A steel channel, 395 mm wide and 134.5 mm high inside with lips along its top, houses a truck's battery and electrics, and each open end needs a welded stiffener that also carries a lift-off door. A battery 170 mm wide and 100 mm high slides in along the floor, centred 50 mm to one side of the channel's middle, so nothing may stand up from the floor in its way. The door weighs 0.9 kg and hangs on two M6 shoulder screws, 184 mm to each side of the middle and 61.5 mm above the floor; the truck works indoors, and 60 stiffeners are made a year.

The battery slides on the floor, so a closed ring is ruled out: its lower bar would be a step. The frame is an upside-down U, laser cut from 3 mm S235 and welded into the channel's end.

It measures 394 x 133.5 mm, 1 mm less each way than the channel's inside: a folded channel can come out 0.5 mm small, and would not take a frame of the full 395 x 134.5 mm. It is welded standing on the floor, with 0.5 mm of room at each side and 1 mm under the lips, which the weld bridges. Its outer corners are cut off by 3.5 mm to clear the channel's bends. The opening is 345 mm wide and 116.5 mm high. That leaves 16.5 mm above the battery and lets one symmetrical piece serve both ends.

The legs are 24.5 mm wide because they carry the door's threads. Each has an 8.7 mm hole for an M6 clinch nut, with about 7 mm of steel left beside the opening. A thread cut in 3 mm sheet would have only three turns. The 17 mm head ties the two walls together. The door's weight is trivial for this section.

The model, in CadQuery:

```python
"""End frame, drawn lying flat: x runs across the channel from its middle, y up from its floor, z through the plate.

HOUSING_TOP and the names ending in _Z are heights above the ground.
"""

import cadquery as cq

CLINCH = {4: (5.4, 7.9, 2), 5: (6.4, 8.7, 2), 6: (8.7, 11, 4)}
HOUSING_Z = 100
HOUSING_TOP = 241
BODY_L = 400
PAN_T = 2.5
LID_T = 1.5
PLATE_T = 3
PAN_H = HOUSING_TOP - LID_T - HOUSING_Z
FLOOR_Z = HOUSING_Z + PAN_T
DOOR_SCREW_Z = 164
DOOR_SCREW_PITCH = 368
END_FRAME_POST, END_FRAME_HEAD = 25, 18  # from the channel's inside to the opening
END_FRAME_PLAY = 1  # across and in height, since a folded channel can come out 0.5 small
BOTH = (1, -1)

END_FRAME_NUTS = [(s * DOOR_SCREW_PITCH / 2, DOOR_SCREW_Z - FLOOR_Z) for s in BOTH]

w, h = BODY_L - 2 * PAN_T, PAN_H - 2 * PAN_T
opening = (
    cq.Workplane("XY")
    .rect(w - 2 * END_FRAME_POST, 2 * (h - END_FRAME_HEAD))
    .extrude(PLATE_T)
    .edges("|Z")
    .fillet(2 * PLATE_T)
)
frame = (
    cq.Workplane("XY")
    .box(w - END_FRAME_PLAY, h - END_FRAME_PLAY, PLATE_T, centered=(True, False, False))
    .edges("|Z")
    .chamfer(PAN_T + 1)
    .cut(opening)
    .faces(">Z")
    .workplane(origin=(0, 0, PLATE_T))
    .pushPoints(END_FRAME_NUTS)
    .hole(CLINCH[6][0])
)

result = frame
```
